The arm pivots of our scroll saw end in open bores in the frame, and fine wood dust would get into the oiled bushes. I need something to close them. There are four per saw, so 48,000 a year.

Take the frame's outer face as datum. The bore is 12 mm, reamed, in painted aluminium. An 8 mm pivot pin ends 5.5 mm below the face and turns a degree or two each way; it must not be touched. The face is flat for at least 9 mm round the bore's axis, then rounds away on one side with a 7 mm radius. There is no load but vibration at 27 Hz. It should go in by thumb and come out again for oiling.

A soft plug suits this: it needs no screw, and it can give enough to pass a plain bore. I mould it in TPE.

The plug reaches 4.5 mm into the bore, which leaves 1 mm to the pin. Its barb is 12.6 mm across at 2.5 mm depth, so the 12 mm bore squeezes it by 0.3 mm a side and friction holds it against the vibration. Toward the tip it tapers to 11.6 mm, which lets it start by thumb. A 9 mm hollow leaves a wall of about 1.5 mm that can yield, and the same softness lets the barb be stripped out of the mould without a slide.

The head is 27 mm across and 2.2 mm thick with a rounded edge. It covers the bore and the flat round it. On one side it overhangs the frame's rounding by up to about 4 mm, so the barb in the bore does the sealing.

The part in CadQuery (millimetres):

```python
"""Pivot cap. A soft plug; the bore squeezes its barb."""

import cadquery as cq

PLASTIC_DRAFT = 1
BUSH_D = 12

r = BUSH_D / 2

cap = cq.Workplane("XY").circle(27 / 2).extrude(2.2, taper=3).edges(">Z").fillet(1.5)

plug = (
    cq.Workplane("XZ")
    .polyline([(0, 0), (r, 0), (r + 0.3, -2.5), (r - 0.2, -4.5), (0, -4.5)])
    .close()
    .revolve(360, (0, 0, 0), (0, 1, 0))
)

pocket = (
    cq.Workplane("XY", origin=(0, 0, -4.5))
    .circle(9 / 2)
    .extrude(4.5, taper=PLASTIC_DRAFT)
)

result = cap.union(plug).cut(pocket)
```
